In an electronic pipette a small motor raises and lowers twelve pistons. Its rotor is a nut, and this part is the screw that travels through it without turning. Heights are from the motor's lower face.
- Rotor thread: M4 × 0.7, from 1 to 15 mm up.
- Magnet carrier below, kept from turning by a key. At zero its top face lies 20 mm down, with a blind bore 3.1 mm across and 5.5 mm deep. Screw and carrier must move as one.
- Travel: 2.5 mm down and 16.5 mm up from zero.
- A circuit board's edge crosses the axis 30.7 mm up.
- The screw is fitted from above, through the nut, with the carrier already in place.
- Thrust is up to 12 N in use and about 23 N if the motor stalls at 12 N mm.
- It runs greased, inside a closed handle. We need 6,000 a year.

The motor fixes the thread, so what remains is the length, the lower end and how to make it. I take 304 stainless wire, extrude the end on a header and roll the thread. Rolling cuts no chips and leaves smooth flanks for the nut.

The threaded part is 32 mm long. At the bottom of the travel its tip is 9.5 mm above the motor's lower face, which leaves 8 mm of full thread in the nut. At the top it reaches 28.5 mm, short of the board at 30.7 mm.

The lower end is 3 mm across and 5.5 mm long, knurled and bonded into the carrier. It has to pass the nut first, and an M4 nut is about 3.2 mm across inside its thread. Strength does not decide the size: 23 N on 7.1 mm² is 3 N/mm².

Chamfers of 0.5 mm start the thread in the nut.

The part in CadQuery (millimetres):

```python
"""Spindle. M4, with a knurled end that is bonded into the magnet carrier.

z = 0 is the carrier's top face, which at zero travel lies 20 mm below the motor's lower face.
"""

import cadquery as cq

SPINDLE_D = 4
SPINDLE_L = 32
KNURL_D = 3
KNURL_L = 5.5

# A profile of (radius, z) revolved about Z.
spindle = (
    cq.Workplane("XZ")
    .polyline([
        (0, -KNURL_L),
        (KNURL_D / 2 - 0.3, -KNURL_L),
        (KNURL_D / 2, 0.3 - KNURL_L),
        (KNURL_D / 2, 0),
        (SPINDLE_D / 2, 0.5),
        (SPINDLE_D / 2, SPINDLE_L - 0.5),
        (SPINDLE_D / 2 - 0.5, SPINDLE_L),
        (0, SPINDLE_L),
    ])
    .close()
    .revolve(360, (0, 0, 0), (0, 1, 0))
)

result = spindle
```
